- Joins four hydraulic valves in parallel to one pump and one tank line.
- Datum: body centre; x across, y along, z up.
- Valves: ISO 4401-03 without pin, on top at z 38.1, y ±27 and ±81. P and T holes at x 8.5, A at −0.3, B at 17.2.
- Both ends: 7/8-14 O-ring ports, P at x 17.5, T at x −17.5, z 0.
- +x side: 3/4-16 ports at each station, B at z 22.2, A at z −22.2; 9/16-18 gauge port on P at y −54, z 0.
- −x side, y −54, z 0: size 10 two-port relief cartridge, nose to P, side to T.
- Feet: two M8 bolts per end, x ±30.15, z −30.2, entering 10.4 mm.
- 207 bar, proof 310 bar, 40 l/min of mineral oil.
- Mass at most 3.5 kg. 1,500 a year.

Mass picks the material: a 76.2 mm square bar, 215.9 mm long, weighs 3.4 kg in aluminium before drilling and 9.8 kg in steel. I use 6061-T6, milled on six faces, drilled from five, then anodised.

Every passage is a straight hole from a face, so no construction plugs are needed. Two 12 mm galleries run end to end. P holes drop into one at x 14; centred under them at x 8.5 it would cut the A holes. T holes lean 34° to the other at x −19.2. They are 6.2 mm, which leaves at least 3.1 mm to the A holes.

The first P hole and last T hole lean inward, to come out behind the end ports' 16.7 mm of full thread. The last A hole leans 6° away from that T hole.

A 26 mm undercut in the relief cavity carries tank oil round the cartridge. The foot threads have 10.8 mm of full thread and stop about 3 mm from the A ports.

The model, in FreeCAD:

```python
"""Block."""

import math

import FreeCAD as App
import Part
from FreeCAD import Vector


class Tapped:
    def __init__(self, thread, pitch, drill, thread_depth, depth, sink):
        self.thread, self.pitch, self.drill = thread, pitch, drill
        self.thread_depth, self.depth, self.sink = thread_depth, depth, sink


class Port:
    def __init__(self, thread, pitch, drill, thread_depth, depth, mouth, taper, spot):
        self.thread, self.pitch, self.drill = thread, pitch, drill
        self.thread_depth, self.depth = thread_depth, depth
        self.mouth, self.taper, self.spot = mouth, taper, spot


SIDE, LENGTH, EDGE = 76.2, 215.9, 0.5
HALF, END = SIDE / 2, LENGTH / 2
STATIONS, PITCH = 4, 54
STATION_Y = [(i - (STATIONS - 1) / 2) * PITCH for i in range(STATIONS)]
FIRST, LAST = STATION_Y[0], STATION_Y[-1]
POINT, JIG_POINT = 140, 118  # of the drills
FACE_X = -13  # first row of screws
SCREWS = [(FACE_X, -15.5), (FACE_X, 15.5), (FACE_X + 40.5, 16.25), (FACE_X + 40.5, -16.25)]
A_X, PT_X, B_X, PT_Y = FACE_X + 12.7, FACE_X + 21.5, FACE_X + 30.2, 10.4
OIL_D, OIL_SINK = 7.5, 8
TAP_LEAD = 2  # pitches: a bottoming tap goes this far past thread_depth, which is full thread
M5 = Tapped(5, 0.8, 4.2, 16, 19, 5.4)
M8 = Tapped(8, 1.25, 6.8, 10.8, 15.2, 8.6)  # stays 3 clear of the A ports
SPOT_DEPTH = 0.5
PORT_X = 17.5  # P right, T left
WORK_Z = 22.2  # B above the middle, A below
SAE10 = Port(22.225, 1.814, 20.5, 16.7, 23.2, 23.9, 15, 32)  # P and T, 7/8-14; the spotface is 2 under the standard's
SAE8 = Port(19.05, 1.588, 17.5, 14.3, 20.4, 20.6, 15, 30)  # A and B, 3/4-16; the core opens into the B hole
SAE6 = Port(14.288, 1.411, 12.9, 12.7, 24, 15.6, 12, 25)  # gauge, 9/16-18; the core opens into the P gallery
GALLERY_D, P_GALLERY_X = 12, 14  # P is set in to meet the upright P holes
T_GALLERY_X = -19.2  # set out to clear the lead-in of the cartridge's nose seal
WORK_D, OVERRUN = 10, 3  # cross drillings to A; a drill goes on past the axis that it meets
WORK_DEPTH = HALF - A_X + OVERRUN
OIL_HOLES = {"P": (PT_X, -PT_Y, HALF + OVERRUN), "T": (PT_X, PT_Y, HALF),  # x, y, depth
             "A": (A_X, 0, HALF + WORK_Z + OVERRUN), "B": (B_X, 0, HALF - WORK_Z + OVERRUN)}
MOUTH_DEPTH, T_SLANT = 3, (6.2, 34)
SLANTS = {**{("T", y): (*T_SLANT, 0) for y in STATION_Y},
          ("P", FIRST): (7, 10, -115), ("T", LAST): (*T_SLANT, 13), ("A", LAST): (7, 6, 90)}
A_DRILL_Y = [*STATION_Y[:-1], LAST - 3.5]  # the last is set over in its port to meet the leaning A
RELIEF_Y, RELIEF_SINK = FIRST + PITCH / 2, 2.5
CAVITY = Port(SAE10.thread, SAE10.pitch, SAE10.drill, 14.5, 22.5,
              SAE10.mouth, SAE10.taper, 34)  # the tap runs out in the undercut
RING_D = 26
NOSE_BORE, NOSE_FROM, NOSE_TO, FEED_D = 15.88, 24, 33.3, 14
FEED_DEPTH = HALF - RELIEF_SINK + P_GALLERY_X
LEAD = 30  # lead-in for O-rings, a side
LEAD_D = NOSE_BORE + 2 * (NOSE_FROM - CAVITY.depth) * math.tan(math.radians(LEAD))
BOLT_X = 30.15
BOLT_Z = -30.2


def point_length(d, point=POINT):
    return d / 2 / math.tan(math.radians(point / 2))


def turned(profile):
    """Revolves an outline of (diameter, z), closed along the z axis."""
    ends = [(0, profile[-1][1]), (0, profile[0][1])]
    outline = dict.fromkeys([(d / 2, z) for d, z in profile] + ends)
    points = [Vector(r, 0, z) for r, z in outline]
    section = Part.Face(Part.makePolygon(points + points[:1]))
    return section.revolve(Vector(0, 0, 0), Vector(0, 0, 1), 360)


def drilled(d, depth, sink=None):
    """Outline of a drilled hole, down from z = 0."""
    mouth = [(sink, 0), (d, (d - sink) / 2)] if sink else [(d, 0)]
    return mouth + [(d, -depth), (0, -depth - point_length(d))]


def tap_tip(hole):
    return hole.thread_depth + TAP_LEAD * hole.pitch


def tapped(hole):
    return (drilled(hole.thread, tap_tip(hole), hole.sink)[:-1]
            + [(hole.drill, -tap_tip(hole))] + drilled(hole.drill, hole.depth)[1:])


def taper_depth(port):
    # The sealing taper runs down to the thread, without the standard's short 45 degree step
    return (port.mouth - port.thread) / 2 / math.tan(math.radians(port.taper))


def boss_port(port, sink=SPOT_DEPTH):
    """Outline of an O-ring boss, down from its spotface."""
    return [(port.spot, sink), (port.spot, 0), (port.mouth, 0), (port.thread, -taper_depth(port)),
            (port.thread, -tap_tip(port)), (port.drill, -tap_tip(port)), (port.drill, -port.depth)]


def on_end(sign, x, z=0, sink=0):
    return App.Placement(Vector(x, sign * (END - sink), z), App.Rotation(Vector(1, 0, 0), -90 * sign))


def on_side(sign, y, z=0, sink=0):
    turn = App.Rotation(Vector(0, 1, 0), 90 * sign) * App.Rotation(Vector(0, 0, 1), 90)
    return App.Placement(Vector(sign * (HALF - sink), y, z), turn)


def on_top(x, y):
    return App.Placement(Vector(x, y, HALF), App.Rotation())


def upright_depth(name, y):
    return MOUTH_DEPTH if (name, y) in SLANTS else OIL_HOLES[name][2]


def slanted(name, y):
    """Place, bore and length of a leaning oil hole."""
    (x, dy, depth), (d, lean, heading) = OIL_HOLES[name], SLANTS[name, y]
    turn = App.Rotation(Vector(0, 0, 1), heading) * App.Rotation(Vector(0, 1, 0), lean)
    return App.Placement(Vector(x, y + dy, HALF), turn), d, depth / math.cos(math.radians(lean))


def cut(shape, outline, places):
    cutter = turned(outline)
    return shape.cut([cutter.transformed(place.toMatrix()) for place in places])


cavity = boss_port(CAVITY, RELIEF_SINK)[:4] + [
    (CAVITY.thread, -CAVITY.thread_depth), (RING_D, -CAVITY.thread_depth), (RING_D, -CAVITY.depth),
    (LEAD_D, -CAVITY.depth), (NOSE_BORE, -NOSE_FROM), (NOSE_BORE, -NOSE_TO), (FEED_D, -NOSE_TO),
    *drilled(FEED_D, FEED_DEPTH)[1:]]
block = Part.makeBox(SIDE, LENGTH, SIDE, Vector(-HALF, -END, -HALF))
block = block.makeChamfer(EDGE, block.Edges)

# Ends: P and T, their galleries, the feet's threads; the far end is alike
block = cut(block, boss_port(SAE10),
            [on_end(s, x, sink=SPOT_DEPTH) for s in (-1, 1) for x in (-PORT_X, PORT_X)])
block = cut(block, [(GALLERY_D, 0), (GALLERY_D, -LENGTH)],
            [on_end(-1, x) for x in (T_GALLERY_X, P_GALLERY_X)])
block = cut(block, tapped(M8), [on_end(s, x, BOLT_Z) for s in (-1, 1) for x in (-BOLT_X, BOLT_X)])
# Right side: work ports and gauge port
block = cut(block, boss_port(SAE8),
            [on_side(1, y, z, SPOT_DEPTH) for y in STATION_Y for z in (-WORK_Z, WORK_Z)])
block = cut(block, drilled(WORK_D, WORK_DEPTH), [on_side(1, y, -WORK_Z) for y in A_DRILL_Y])
block = cut(block, boss_port(SAE6), [on_side(1, RELIEF_Y, sink=SPOT_DEPTH)])
# Left side: the relief cavity crosses T and ends in P
block = cut(block, cavity, [on_side(-1, RELIEF_Y, sink=RELIEF_SINK)])
# Valve faces
block = cut(block, tapped(M5), [on_top(x, y + dy) for y in STATION_Y for x, dy in SCREWS])
for name, (x, dy, _) in OIL_HOLES.items():
    for y in STATION_Y:
        block = cut(block, drilled(OIL_D, upright_depth(name, y), OIL_SINK), [on_top(x, y + dy)])
for place, d, length in (slanted(*hole) for hole in SLANTS):
    block = cut(block, [(d, d), (d, -length), (0, -length - point_length(d, JIG_POINT))], [place])

result = block.removeSplitter()
Part.show(result)
```
